The insect rolls on wheels, and this leg only pretends to walk: a carrier inside the body rocks it about 5° each way, several times a second.

Datum: the mouth of the carrier's socket, on the socket's axis, which points straight out sideways.

- Socket: 2.7 mm bore, 4.9 mm deep, with a flat 0.9 mm behind its axis. A window 1.6 mm long, centred 3.3 mm in from the mouth, opens above and below.
- The leg must sit without wobble, at one angle only, and be pushed in by hand from outside.
- It passes through a slot in the body's side, from 3.0 mm below the axis to 2.9 mm above, out to about 8 mm from the datum.
- The floor is 19 mm below the axis; the body is pitched nose up by 7°. The foot should look planted but carry no weight.
- Reach outward: at most 80 mm.
- It must bend aside under a knock.

Quantity: 120,000 a year.

A leg more than 70 mm long on a 2.7 mm peg would break first at its root if it were brittle. TPE lets it bend aside instead.

The peg has three jobs along its 4.5 mm. Most of it is 2.65 mm thick and slides in easily. The last 1 mm at the root is 2.82 mm, tight in the bore, and takes out the wobble. Two ribs with long ramps stand about 0.3 mm proud, flatten on the way in and catch in the window. A flat on the rear side sets the angle.

Within the slot the leg is under 4 mm thick, but for a shoulder 4.2 mm across and 1 mm long against the socket's mouth. Outside, it drops to a first joint, rises to a knee and falls to the foot, with a small swelling at each bend. The foot lies 72 mm out. It hangs 1.7 mm off the floor in mid-stroke and 0.8 mm at the rear end, so it looks planted. Play in the carrier may let it brush the floor, which a soft leg tolerates.

The mould halves part fore and aft.

CAD program (CadQuery, mm):

```python
"""Right middle leg. The datum, the mouth of the socket, lies at (0, 11, 16.8); x points to the rear, y outward and z up, square to the pitched body."""

import math
import cadquery as cq

SQUEEZE = 0.12  # by which the root of a walking leg's peg is thicker than its seat
LEG_Z = 16.8
SOCKET_Y, SOCKET_D, LEG_PEG_D, LEG_PEG_FLAT = (6.5, 11), 4.8, 2.7, 0.9
LEG_PEG_PLAY, LEG_PEG_ROOT = 0.05, 1  # the peg slides into its socket, all but a tight root of this length
BARB_Y, BARB_WINDOW, BARB = 7.7, 1.6, (0.3, 1.4, 0.6)  # the socket's window, and each barb's depth, length and width
MIDDLE_LEG = [[(0, 11, LEG_Z, 3.6), (0.2, 16, 17.2, 3.7), (0.8, 21, 17.5, 3.9), (0.6, 25.4, 14.2, 3.9), (0.1, 30, 7.4, 3.1)],
              [(0.1, 30, 7.4, 3), (0.7, 41, 10.2, 3.1), (0, 53.5, 14.8, 2.8), (-1.2, 63.8, 18.6, 2.3)],
              [(-1.2, 63.8, 18.6, 2.1), (-11.2, 77.2, 1.1, 1.6)], [(-11.2, 77.2, 1.1, 1.6), (-12.8, 83, -1.6, 1.3)]]
KNEE_SWELL = (1, 0.3, 0.25, 0.2)
LEAD_IN = 0.3


def between(rows, x):
    """The row at x, on curves that pass through the given rows and never overshoot them."""
    rates = [[(v - u) / (b[0] - a[0]) for u, v in zip(a, b)] for a, b in zip(rows, rows[1:])]
    slopes = [rates[0], *([2 * p * q / (p + q) if p * q > 0 else 0 for p, q in zip(a, b)] for a, b in zip(rates, rates[1:])), rates[-1]]
    k = min(max(sum(r[0] <= x for r in rows) - 1, 0), len(rows) - 2)
    h = rows[k + 1][0] - rows[k][0]
    t = (x - rows[k][0]) / h
    return [(1 + 2 * t) * (1 - t) ** 2 * a + t * (1 - t) ** 2 * h * p + t * t * (3 - 2 * t) * b + t * t * (t - 1) * h * q
            for a, b, p, q in zip(rows[k], rows[k + 1], slopes[k], slopes[k + 1])]


def even(rows, count):
    """So many rows at even steps along the outline, for a loft without bulges."""
    run = [0]
    for a, b in zip(rows, rows[1:]):
        run.append(run[-1] + math.dist(a, b))
    table = [(s, *r) for s, r in zip(run, rows)]
    return [between(table, run[-1] * k / (count - 1))[1:] for k in range(count)]


def rod(path, seam, step=2.5):
    """A round rod along points (x, y, z, thickness)."""
    if len(path) == 2:
        a, b = cq.Vector(*path[0][:3]), cq.Vector(*path[1][:3])
        return cq.Solid.makeCone(path[0][3] / 2, path[1][3] / 2, (b - a).Length, a, b - a)
    rows = even(path, max(5, round(sum(math.dist(a, b) for a, b in zip(path, path[1:])) / step)))
    points = [cq.Vector(*r[:3]) for r in rows]
    line = cq.Edge.makeSpline(points, parameters=[float(k) for k in range(len(rows))])
    ways = [line.tangentAt(float(k), mode="parameter") for k in range(len(rows))]
    return cq.Solid.makeLoft([cq.Workplane(facing(point, way, seam)).circle(r[3] / 2).val()
                              for point, way, r in zip(points, ways, rows)])


def facing(origin, way, toward):
    way, toward = way.normalized(), cq.Vector(*toward)
    return cq.Plane(origin, xDir=toward - way * toward.dot(way), normal=way)


def ball(centre, d, pole):
    return cq.Solid.makeSphere(d / 2, cq.Vector(*centre), cq.Vector(*pole), -90, 90, 360)


def peg(length, d):
    """A parallel peg from the mouth of the socket inward, with a lead-in at its end."""
    return (cq.Workplane("XZ", origin=(0, SOCKET_Y[1], LEG_Z))
            .circle(d / 2).extrude(length)
            .faces("<Y").edges().chamfer(LEAD_IN))


def leg_peg():
    """A round peg with a thicker root, and a flat on one side, which clocks the leg."""
    flat = cq.Workplane("XY", origin=(LEG_PEG_FLAT - LEG_PEG_PLAY / 2, 0, 0)).box(3, 20, 30, centered=False)
    return (peg(SOCKET_Y[1] - SOCKET_Y[0], LEG_PEG_D - LEG_PEG_PLAY)
            .union(peg(LEG_PEG_ROOT, LEG_PEG_D + SQUEEZE))
            .cut(flat))


def leg_barbs():
    """Two narrow ribs with a long lead-in, which flatten as they pass and catch in the socket's window."""
    depth, length, width = BARB
    cone = cq.Solid.makeCone(LEG_PEG_D / 2 - LEG_PEG_PLAY, LEG_PEG_D / 2 + depth, length,
                             cq.Vector(0, BARB_Y - BARB_WINDOW / 2, LEG_Z), cq.Vector(0, 1, 0))
    return cq.Workplane("XY").box(width, 20, 30, centered=(True, False, False)).intersect(cq.Workplane(obj=cone))


pull = (1, 0, 0)

leg = cq.Workplane("XY")
for path, swell in zip(MIDDLE_LEG, KNEE_SWELL):
    leg = leg.union(cq.Workplane(obj=rod(path, pull, 1.6)), clean=False)
    leg = leg.union(cq.Workplane(obj=ball(path[-1][:3], path[-1][3] + swell, pull)), clean=False)

collar = cq.Workplane("XZ", origin=(0, SOCKET_Y[1], LEG_Z)).circle((SOCKET_D - 0.6) / 2).extrude(-1)
leg = leg.union(collar, clean=False).union(leg_peg(), clean=False)

around_peg = (cq.Workplane("XY", origin=(0, SOCKET_Y[1] - 2, 10))
              .box(10, 2, 14, centered=(True, False, False))
              .cut(leg_peg()))
leg = leg.cut(around_peg, clean=False).union(leg_barbs(), clean=False)

result = leg
```
